Under the motor housing of a small vertical ball screw hangs a safety brake, and this piece joins the two. x and y are measured from the screw's axis.

- Housing: flat underside from x -19.5 to 23.5 and y -26 to 19, with M3 threads at x -14.5 and 18.5, y -20.5 and 14.
- Brake: 32 mm in diameter, held by three M2.5 screws from below on a radius of 13 mm, at 60, 180 and 300°. Braking torque 0.14 N m; brake and encoder weigh 75 g.
- The screw's end, 4 mm across, turns in the middle; the brake's bore there is 12 mm.
- The brake's and encoder's leads come down at the +x side, 21 mm from the axis, y ±3.5.
- Another part lies 4.5 mm below the housing, outside a circle of 33.2 mm and a slot for these leads, and mustn't be touched.
- 150 a year.

The forces are small: 0.14 N m on a 13 mm radius is 11 N, shared by three screws. The room decides the thickness. With 4.5 mm below the housing I take 4 mm plate and keep 0.5 mm clear. That also gives the M2.5 threads 4 mm of length, 1.6 times their diameter.

The fixing screws must not stand out below, so they are countersunk M3. Their heads lie just outside the brake's rim, which therefore seats flat.

All of it is flat, so outline, middle hole and lead notch are laser cut from 6061-T6 and the screw holes drilled afterwards. The middle hole is 13 mm, slightly wider than the brake's bore. The notch is 8 mm wide and open to the edge, so the leads can be laid in sideways. Tumbling takes off the edges that could cut them.

The model, in OpenSCAD:

```openscad
// Brake plate. The screw's axis stands at Z_SCREW, not at the origin; z = 0 is the underside, where the brake seats.

$fn = 96;

Z_SCREW = [-8, -70.5];
HOUSING_BOX = [-27.5, 15.5, -96.5, -51.5];
BRAKE_PLATE_T = 4;
BRAKE_PLATE_BOLTS = [for (x = [-22.5, 10.5], y = [-91, -56.5]) [x, y]];
BRAKE_BOLTS = [for (a = [60, 180, 300]) 13 * [cos(a), sin(a)]];
CLEAR = 3.4;   // M3
HEAD_D = 6.72; // ISO10642, M3
EPS = 0.01;

// A hole up from the underside.
module drill(d, depth) {
    translate([0, 0, -EPS])
        cylinder(d = d, h = depth + 2 * EPS);
}

// A 90 degree countersunk hole up from the underside.
module countersink(mouth, d, depth) {
    rotate_extrude()
        polygon([
            [0, -EPS],
            [mouth / 2 + EPS, -EPS],
            [d / 2, (mouth - d) / 2],
            [d / 2, depth + EPS],
            [0, depth + EPS]
        ]);
}

// A rounded rectangle between these edges.
module span(x0, x1, y0, y1, radius) {
    translate([x0, y0])
        offset(r = radius)
            offset(delta = -radius)
                square([x1 - x0, y1 - y0]);
}

difference() {
    linear_extrude(BRAKE_PLATE_T)
        difference() {
            span(HOUSING_BOX[0], HOUSING_BOX[1], HOUSING_BOX[2], HOUSING_BOX[3], 5.5);
            translate(Z_SCREW)
                circle(6.5);
            span(HOUSING_BOX[1] - 6, HOUSING_BOX[1] + 5, Z_SCREW[1] - 4, Z_SCREW[1] + 4, 2);
        }
    for (p = BRAKE_PLATE_BOLTS)
        translate(p)
            countersink(HEAD_D, CLEAR, BRAKE_PLATE_T);
    for (p = BRAKE_BOLTS)
        translate(Z_SCREW + p)
            drill(2.5, BRAKE_PLATE_T);
}
```
